A robot's drive wheel hangs on a swing arm. This part is the journal that the arm turns on.

- The arm has two flanged polymer bushes with a 16 mm bore. Over both flanges they measure 42 mm; the bushes' middles are 24 mm apart.
- On each side stands a fixed block, 12.7 mm thick, with an 8.2 mm hole. An M8 bolt and lock nut draw the blocks together.
- The arm must stay free when the bolt is tight. It swings 5 degrees each way.
- Worst load: the loaded robot leans on one wheel, 640 N acting 70 mm to one side of the arm's middle, with 400 N straight across the pivot.
- 46 mm above a floor that is mopped daily. No greasing.
- 40 a year.

If the bolt clamped the bushes themselves, the arm would seize. So a hard tube takes the clamping force and the bushes turn on it.

Its length is 42.3 mm: the 42 mm over the flanges plus 0.3 mm of end play. The outside is 15.97 mm for a running fit in the 16 mm bushes, and the 8.2 mm bore passes the bolt. A 0.3 mm chamfer on the outer edges leads it into the bushes.

The leaning load twists the arm with 640 x 0.07 = 45 N m, or 45 / 0.024 = 1.9 kN on each bush. The straight load adds up to 0.2 kN. Over 16 x 16 mm that is about 8 MPa, which a polymer bush bears at this slow swing.

Stainless 303 turns easily from bar and doesn't rust near a wet floor, so the journal stays smooth without grease.

CAD program (FreeCAD, mm):

```python
"""Pivot sleeve."""

import FreeCAD as App
import Part
from FreeCAD import Vector

CARRIER_T = 40
PIVOT_D, PIVOT_FIT, PIVOT_HOLE, PIVOT_PLAY = 16, 0.03, 8.2, 0.3
BUSH_FLANGE_T = 1
PIVOT_L = CARRIER_T + 2 * BUSH_FLANGE_T + PIVOT_PLAY

SPACERS = {  # outside, bore, length
    "pivot": (PIVOT_D - PIVOT_FIT, PIVOT_HOLE, PIVOT_L)}


def spacer(outside, bore, length):
    ring = Part.makeCylinder(outside / 2, length)
    ring = ring.makeChamfer(0.3, [e for e in ring.Edges if isinstance(e.Curve, Part.Circle)])
    return ring.cut(Part.makeCylinder(bore / 2, length))


def make_pivot_sleeve():
    """The pivot's bolt clamps it between the two blocks; the bushes turn on it."""
    return spacer(*SPACERS["pivot"])


result = make_pivot_sleeve()
Part.show(result)
```
